A cover is needed over the battery of a flat-topped load vehicle. It is part of the load surface, and comes off when the battery is changed.

Positions in mm from the vehicle's centre, x along and y across:
- Neighbouring sheets end at x = -222.75 and 140.75, and at y = ±289.75. Their top faces are 3 mm above the supports, and the cover must be flush with them.
- Supports are 40 mm wide steel tubes: across at x = -222 and 140, along at y = ±289, and two loose bearers along x at y = ±90.
- M4 threads wait in the tubes at x = -211 and 129, with y = 0 and ±278.
- One foot of a load may put 975 N anywhere on it.
- Loads slide across, so no handle or screw may stand proud.
- It is wiped with a damp cloth every day, and carried by its edges. A suction lifter is at hand.

The yearly need is 40.

The neighbours' top faces set 3 mm, so the question is whether 3 mm is enough. The widest field lies between a bearer and the tube at the side, 159 mm. Taking a strip 200 mm wide, a foot gives 975 · 159 / 4 / (200 · 3² / 6) = 129 MPa and sags about 1 mm. Stainless 304 yields at some 200 MPa, and needs no coating against damp cloths or sliding loads.

The sheet is laser cut to 360.5 x 576.5 mm. That leaves a seam of 1.5 mm all round, so it drops in without binding. It weighs 0.36 · 0.577 · 3 · 7.9 = 4.9 kg, which one person lifts.

Six M4 flat heads sit flush in 9 mm countersinks. The seam is too narrow for fingers, so the suction lifter starts it out of its place. Both faces are chamfered 0.3 mm round the outline, where hands then carry it. The corners have a 1.5 mm radius.

The model, in CadQuery:

```python
"""Battery hatch."""

import cadquery as cq

DECK_T = 3
SEAM = 1.5  # gap round each hatch
HATCH_X = (-470, -222, 140, 524)  # seams across the deck
HATCH_Y = 289
SCREW_INSET = 11  # from a seam to its screws
SUNK_HOLE, SUNK_D = 4.8, 9  # seat of an ISO 10642 M4 head
EDGE_BREAK = 0.3  # chamfer round both faces


def hatch_screws(k):
    left, right = HATCH_X[k] + SCREW_INSET, HATCH_X[k + 1] - SCREW_INSET
    return [(x, y * (HATCH_Y - SCREW_INSET)) for x in (left, right) for y in (-1, 0, 1)]


k = 1

result = (
    cq.Workplane("XY")
    .moveTo((HATCH_X[k] + HATCH_X[k + 1]) / 2, 0)
    .rect(HATCH_X[k + 1] - HATCH_X[k] - SEAM, 2 * HATCH_Y - SEAM)
    .extrude(-DECK_T)
    .edges("|Z")
    .fillet(1.5)
    .faces("|Z")
    .edges()
    .chamfer(EDGE_BREAK)
    .faces(">Z")
    .workplane(origin=(0, 0, 0))
    .pushPoints(hatch_screws(k))
    .cskHole(SUNK_HOLE, SUNK_D, 90)
)
```
